Customers see this part and staff wipe it: it closes the outer side of a robot arm's elbow against steam and splashes, and no fixing may show. It goes over a metal plate that lies on the plane z = 0, is 8 mm thick and has round ends of 39.4 mm radius, 112.8 mm apart; in a 1.1 mm deep groove round the plate's edge, at z = 4 mm, lies a 2 mm foam cord, and ribs and wires on the plate reach z = 23 mm out to 32 mm from the centre line. The links it should run flush with are 84 mm wide, two 3.4 mm holes through the plate, midway and 28 mm to each side, are open from below with 9 mm pockets above them, and 1,500 covers are needed yearly.

A knock-proof, paintable shell of this size is a moulding, and PC-ABS takes both knocks and paint. The wall is 2.2 mm, except at the roots of the two bosses.

The outline is a pill 84 mm wide, flush with the links. Its crown rises to 33 mm, and the inside clears the ribs' outer corners by 0.9 mm. The rim floats 0.2 mm above the plane, so it never rubs there. The skirt presses the foam cord from 2 to about 1.4 mm, which seals without a clamping flange, and leans by just over 1° to leave the mould.

Two 6 mm bosses grow from the roof down to the plate's face, inside its pockets. Tapping screws of 2.9 mm come up through the plate into their 2.3 mm pilots, so no screw shows outside. Pilots 10 mm deep would hold the screws, but the last 8 mm of each boss under the roof would be solid, over 6 mm thick on a 2.2 mm wall, and leave a sink mark on the face that customers see. So the pilots are 18 mm deep, which leaves 1.9 to 2.5 mm of the sloping roof over them. The boss's own wall is still 2.2 mm thick at its root, so a groove 0.7 mm deep and 1.5 mm wide runs round it in the roof's underside and thins the roof there to 1.5 mm.

The model, in CadQuery:

```python
"""Elbow cover."""

import math
import cadquery as cq

J2_Z = 267
J3_X, J3_Z = 53.5, J2_Z + 284.5
J4_X = J3_X + 77.5
ELBOW_HUB_Z = J3_Z - 82
PLATE_T = 8
COVER_WALL, COVER_SKIRT, COVER_EDGE, COVER_LIFT = 2.2, 10, 19, 0.2
COVER_SCREW_INSET, BOSS_D, BOSS_PILOT = 14, 6, 2.3
RELIEF_D, RELIEF = 9.8, 0.7  # a groove round each boss's root, against sink marks
RADIUS = 42

ELBOW_SPAN = math.hypot(J4_X - J3_X, ELBOW_HUB_Z - J3_Z)


def cover_screws(radius, span, z):
    return [(span / 2, side * (radius - COVER_SCREW_INSET), z) for side in (-1, 1)]


def cover_body(radius, span, wall=0.0):
    """A crowned pill with a drafted skirt, or the room a wall inside it."""
    edge = [(radius - 0.2 - COVER_EDGE + (COVER_EDGE - wall) * math.cos(math.radians(angle)),
             COVER_SKIRT + (COVER_EDGE - wall) * math.sin(math.radians(angle))) for angle in (1.2, 35, 70)]
    top = (0, edge[2][1] + edge[2][0] * math.tan(math.radians(10)))
    half = (
        cq.Workplane("YZ")
        .moveTo(0, COVER_LIFT)
        .lineTo(radius - wall, COVER_LIFT)
        .lineTo(*edge[0])
        .threePointArc(edge[1], edge[2])
        .tangentArcPoint(top, relative=False)
        .close()
    )
    end = half.revolve(180, (0, 0), (0, 1))
    side = half.toPending().extrude(span)
    body = end.union(side)
    return body.union(body.rotate((span / 2, 0, 0), (span / 2, 0, 1), 180))


def screw_boss(length):
    return cq.Workplane(obj=cq.Solid.makeCone(BOSS_D / 2, BOSS_D / 2 + length * 0.011, length))


def boss_pilot(depth):
    return cq.Workplane(obj=cq.Solid.makeCone(BOSS_PILOT / 2, BOSS_PILOT / 2 - depth * 0.01, depth))


def boss_relief(length):
    """It thins the roof round a boss's root, and narrows upward to leave the mould."""
    return cq.Workplane(obj=cq.Solid.makeCone(RELIEF_D / 2, RELIEF_D / 2 - length * 0.01, length))


span = ELBOW_SPAN

outer, room, clip, thinned = (cover_body(RADIUS, span, wall) for wall in (0, COVER_WALL, COVER_WALL / 2, COVER_WALL - RELIEF))
cover = outer.cut(room)
for place in cover_screws(RADIUS, span, PLATE_T):
    cover = (
        cover
        .cut(boss_relief(30).translate(place).intersect(thinned))
        .union(screw_boss(30).translate(place).intersect(clip))
        .cut(boss_pilot(18).translate(place))  # up to the roof, so that no root is solid
    )

result = cover
```
